A servo motor stands shaft down over a robot's elbow, and its gear reaches into a greased reducer below. This part carries the motor on the cast arm. Datum: joint axis, z = 0 on the arm's face.

- Arm: 100 H7 bore, free to 14 mm below the face; face 174 across; eight M5 threads on a 152 circle, the first at 11.25°. The arm's own recess holds an O-ring round the bore.
- Motor: seat at z = 12; 95 pilot, 5 long; 100 square flange with four screws M6 x 20 on a 115 circle at 45°, 10 mm of each in the flange. A 95 x 1.5 O-ring must seal it.
- The gear must run true to the reducer, which is centred with the arm's bore.
- Motor torque 19 N m at peak.
- The reducer is filled with grease through this part, from an M6 nipple at the side.
- 300 a year.

The gear hangs on the motor's shaft, so the motor's pilot has to be concentric with the arm's bore. I turn the flange from 6061 and finish the 95 bore and the 99.98 spigot in one chucking. The spigot is 9 long, enough to centre and well short of the 14 available.

The disc is 12 thick, as the motor's height demands, which also gives the M6 screws 10 mm of thread. At 166 across it covers the 152 screw circle and stays on the arm's 174 face. A recess 99 across and 1.15 deep squeezes the motor's 1.5 mm O-ring; the underside is flat and closes the arm's own ring.

Grease enters by a 5 mm radial hole at half thickness, tapped M6 at the rim. It lies at -56.25°, midway between two frame screws, and passes the nearest motor screw with over 5 mm of metal. The bolt circles and this hole are drilled in a jig.

The model, in CadQuery:

```python
"""J2 motor flange."""

from math import cos, radians, sin
import cadquery as cq

TAP_DRILL = {3: 2.5, 4: 3.3, 5: 4.2, 6: 5, 8: 6.8, 10: 8.5, 12: 10.2, 16: 14}
CLEAR = {3: 3.4, 4: 4.5, 5: 5.5, 6: 6.6, 8: 9, 10: 11}
LEAD_IN = 0.5
FIT = 0.02
ELBOW_BORE = 100

CASE_SCREWS = 16
BIG_MOTOR_PILOT, BIG_MOTOR_PCD = 95, 115  # 2 kW
NIPPLE_THREAD = 6
NIPPLE_L = 5.5
NIPPLE_ANGLE = -56.25
J2_FLANGE_D, J2_FLANGE_T, J2_FLANGE_SPIGOT, J2_FLANGE_PCD = 166, 12, 9, 152
MOTOR_SEAL_D = 99
MOTOR_SEAL_DEPTH = 1.15


def polar(r, angle):
    return r * cos(radians(angle)), r * sin(radians(angle))


def ring(pcd, count, start=0):
    return [polar(pcd / 2, start + 360 * k / count) for k in range(count)]


BIG_MOTOR_SCREWS = ring(BIG_MOTOR_PCD, 4, 45)
J2_FLANGE_SCREWS = ring(J2_FLANGE_PCD, 8, 180 / CASE_SCREWS)

# flange and spigot, with the motor's pilot bore and seal pocket
flange = (
    cq.Workplane("XY")
    .circle(J2_FLANGE_D / 2)
    .extrude(J2_FLANGE_T)
    .faces("<Z")
    .workplane()
    .circle((ELBOW_BORE - FIT) / 2)
    .extrude(J2_FLANGE_SPIGOT)
    .faces("<Z")
    .chamfer(LEAD_IN)
    .faces(">Z")
    .workplane(origin=(0, 0, J2_FLANGE_T))
    .cboreHole(BIG_MOTOR_PILOT, MOTOR_SEAL_D, MOTOR_SEAL_DEPTH)
)

# frame screws and motor screws
flange = (
    flange.faces(">Z")
    .workplane(origin=(0, 0, J2_FLANGE_T))
    .pushPoints(J2_FLANGE_SCREWS)
    .hole(CLEAR[5])
    .faces(">Z")
    .workplane(origin=(0, 0, J2_FLANGE_T))
    .pushPoints(BIG_MOTOR_SCREWS)
    .hole(6)
)

# grease way and grease inlet, drilled inwards from the rim
inlet = cq.Plane(
    origin=(*polar(J2_FLANGE_D / 2, NIPPLE_ANGLE), J2_FLANGE_T / 2),
    xDir=(0, 0, 1),
    normal=(*polar(-1, NIPPLE_ANGLE), 0),
)
grease_way = (
    cq.Workplane(inlet)
    .circle(TAP_DRILL[NIPPLE_THREAD] / 2)
    .extrude((J2_FLANGE_D - BIG_MOTOR_PILOT) / 2 + 1)
)
grease_inlet = cq.Workplane(inlet).circle(NIPPLE_THREAD / 2).extrude(NIPPLE_L + 2.5)

result = flange.cut(grease_way).cut(grease_inlet)
```
